Some customers will add spraying gear to their seeding drone, and two hoses must then run along the underside of each side arm. Please design the clip that carries them.

The arm is a round tube of 30 mm with a thin wall that must not be drilled or dented. The hoses are 8 mm outside and run parallel to the arm; they should hang side by side, clear of the tube, and be free to slide a little when the arm folds. The clip has to go on at any place along the tube and stay there in vibration. The load is only the hoses and their liquid.

Sun, water, spray chemicals. 600 a year, four to an aircraft.

Printing in nylon powder suits 600 small clips a year: PA12 is tough, springs without cracking, and needs no tool.

A ring with a 2.9 mm wall and a 30.2 mm bore slides along the tube. One side is slit by 1.5 mm, and a 2.9 mm tapping screw through the ear draws it tight, so the tube is gripped all round and not drilled. The screw cuts its own thread in a 2.3 mm pilot hole, which saves an insert.

Below the ring a neck 14 mm wide carries a rounded block with two 9 mm eyes, 16 mm apart and 43 mm under the tube's axis. An 8 mm hose has 1 mm of play there and can slide. At least 6.5 mm of nylon is left round the eyes. The clip is only 14 mm long, as the hoses weigh little.

CAD program (build123d, mm):

```python
"""Hose clip."""

from build123d import *

PILOT = 2.3  # for 2.9 tapping screws
TUBE_D = 30
SLIT = 1.5
CLIP_WALL, CLIP_PLAY, CLIP_EAR, CLIP_HEAD = 3, 0.2, 9, 4
HOSE_CLIP_L = 14
UP = (Align.CENTER, Align.CENTER, Align.MIN)
CUT = Mode.SUBTRACT


def rod(d, length, at=(0, 0, 0), along=(0, 0, 1), mode=Mode.ADD):
    with Locations(Plane(at, z_dir=along)):
        Cylinder(d / 2, length, align=UP, mode=mode)


def drill(d, depth, at=(0, 0, 0), along=(0, 0, 1)):
    rod(d, depth, at, along, CUT)


def block(x0, x1, y0, y1, z0, z1, mode=Mode.ADD):
    with Locations((x0, y0, z0)):
        Box(x1 - x0, y1 - y0, z1 - z0, align=Align.MIN, mode=mode)


def holes(d, places):
    with Locations(*places):
        Circle(d / 2, mode=CUT)


def patch(x0, x1, y0, y1, r=0, mode=Mode.ADD):
    with Locations(((x0 + x1) / 2, (y0 + y1) / 2)):
        RectangleRounded(x1 - x0, y1 - y0, r, mode=mode) if r else Rectangle(x1 - x0, y1 - y0, mode=mode)


def clip_ring(tube, length):
    """Ring, ear, slit and screw hole of a printed clip round a tube along x."""
    ring = tube / 2 + CLIP_WALL
    rod(2 * ring, length, (-length / 2, 0, 0), (1, 0, 0))
    block(-6, 6, -ring - CLIP_EAR, 0, -10, CLIP_HEAD)
    drill(tube + CLIP_PLAY, length, (-length / 2, 0, 0), (1, 0, 0))
    block(-length / 2, length / 2, -ring - CLIP_EAR, 0, -SLIT / 2, SLIT / 2, CUT)
    drill(3.2, CLIP_HEAD, (0, -ring - CLIP_EAR / 2, 0))
    drill(PILOT, 10, (0, -ring - CLIP_EAR / 2, 0), (0, 0, -1))


with BuildPart() as clip:
    with BuildSketch(Plane.YZ):
        patch(-7, 7, -40, 0)
        patch(-19, 19, -55, -30, 11)
        holes(9, [(-8, -43), (8, -43)])
    extrude(amount=HOSE_CLIP_L / 2, both=True)
    clip_ring(TUBE_D, HOSE_CLIP_L)

result = clip.part
```
